A servo's flat arm works the thumb ring of a surgical grasper, 69 mm from their common pivot, with up to 1.1 N m. The ring has an oval eye, rounded to 22 mm at the end toward the pivot, and its back lies 2 mm in front of the arm. From the front, a cap with a 24 mm rim enters the eye, and its M4 stud runs into a nut in the arm. This part is the seat behind the ring against which the cap clamps it, and it must stay on the arm while the instrument is changed. Two are needed a year.

At 69 mm the servo can push with 1.1 / 0.069 = 16 N. The cap and its stud carry that sideways push, so this piece sees mainly the clamping force. A plain disc is enough.

Its thickness is the 2 mm between arm and ring, which lets the ring sit flat and keeps the arm from bending when the cap is tightened. Its diameter is 24 mm, the same as the cap's rim, so the eye's edge toward the pivot is held between two equal faces.

A 4.5 mm hole lets the M4 stud pass without touching. The back is flat for bonding to the arm, so the disc doesn't fall off when the cap is out. I turn it from aluminium 6061, with 0.3 mm chamfers on the outer edges.

The part in build123d (millimetres):

```python
"""Thumb peg."""

from build123d import *

LEAD_IN = 0.3
CLEAR = {2: 2.4, 3: 3.4, 4: 4.5, 5: 5.5}
HANDLE_T = 6
PEG_D = 24
ARM_Z = -5
THUMB_FOOT = -ARM_Z - HANDLE_T / 2
UP = (0, 0, 1)
UNDER_TOP = (Align.CENTER, Align.CENTER, Align.MAX)


def on(spots, z, out=UP):
    """Hole mouths at height z, open toward out."""
    return mouths([(x, y, z) for x, y in spots], out)


def mouths(points, out):
    return [Plane(point, z_dir=out).location for point in points]


def hole(places, d, depth, lead_in=0):
    with Locations(*places):
        Hole(d / 2, depth)
        if lead_in:
            Cone(d / 2 - lead_in, d / 2 + lead_in, 2 * lead_in, align=UNDER_TOP, mode=Mode.SUBTRACT)


def stepped(*steps, edge=LEAD_IN):
    """Outline (radius, z) of a turned piece from its steps (diameter, z0, z1), with every outer corner chamfered."""
    points = []
    for k, (d, z0, z1) in enumerate(steps):
        r = d / 2
        below = steps[k - 1][0] / 2 if k else 0
        above = steps[k + 1][0] / 2 if k + 1 < len(steps) else 0
        points += [(r - edge, z0), (r, z0 + edge)] if r - below > edge else [(r, z0)]
        points += [(r, z1 - edge), (r - edge, z1)] if r - above > edge else [(r, z1)]
    return points


def half_section(outline):
    with BuildSketch(Plane.XZ) as sketch:
        with BuildLine():
            Polyline((0, outline[0][1]), *outline, (0, outline[-1][1]), close=True)
        make_face()
    return sketch.sketch


THUMB_PEG = stepped((PEG_D, 0, THUMB_FOOT))
outline = THUMB_PEG

with BuildPart() as part:
    revolve(half_section(outline), Axis.Z)
    hole(on([(0, 0)], outline[-1][1]), CLEAR[4], outline[-1][1])

result = part.part
```
